Six M3 screws come through a robot's tool flange on a Ø19 circle and must clamp the end of a thin flexible gear cup, from inside which no spanner can hold a nut. The cup's end boss is Ø27.2 with an Ø11 bore, and the screws stand 3.4 mm out of it. The joint's peak torque of 33 N m passes through this clamping by friction, helped by a diamond-coated shim between boss and flange, and the nearest moving part is a screw head 14 mm from the boss. It runs in grease; 500 a year.

Six loose nuts would turn with their screws, so all six threads go into one ring. The torque makes 33 / 0.0095 = 3.5 kN of slip force on the screw circle, and the ring has to spread the clamping evenly over the boss to hold that.

It is Ø27, just inside the boss, with a Ø12 bore that stays clear of the boss's own. That leaves 2.5 mm of steel outside each thread and 2 mm inside.

At 4 mm thick it lets the screws hold by 3.4 mm, 1.1 diameters of thread, which calls for a stronger sheet than plain DC01, hence S355. It leaves 10 mm to the moving screw head. The blank is laser cut, then drilled, tapped and zinc plated.

CAD program (OpenSCAD, mm):

```openscad
// Nut ring.

$fn = 96;

boss_pcd = 19;
boss_holes = 6;

NUT_RING_T = 4;
nut_ring_d = 27;
nut_ring_bore = 12;
thread_d = 3;  // flexspline threads

module ring(pcd, count, start = 0) {
    for (k = [0 : count - 1])
        rotate(start + 360 * k / count)
            translate([pcd / 2, 0])
                children();
}

module nut_ring_flat() {
    difference() {
        circle(d = nut_ring_d);
        circle(d = nut_ring_bore);
        ring(boss_pcd, boss_holes)
            circle(d = thread_d);
    }
}

linear_extrude(NUT_RING_T)
    nut_ring_flat();
```
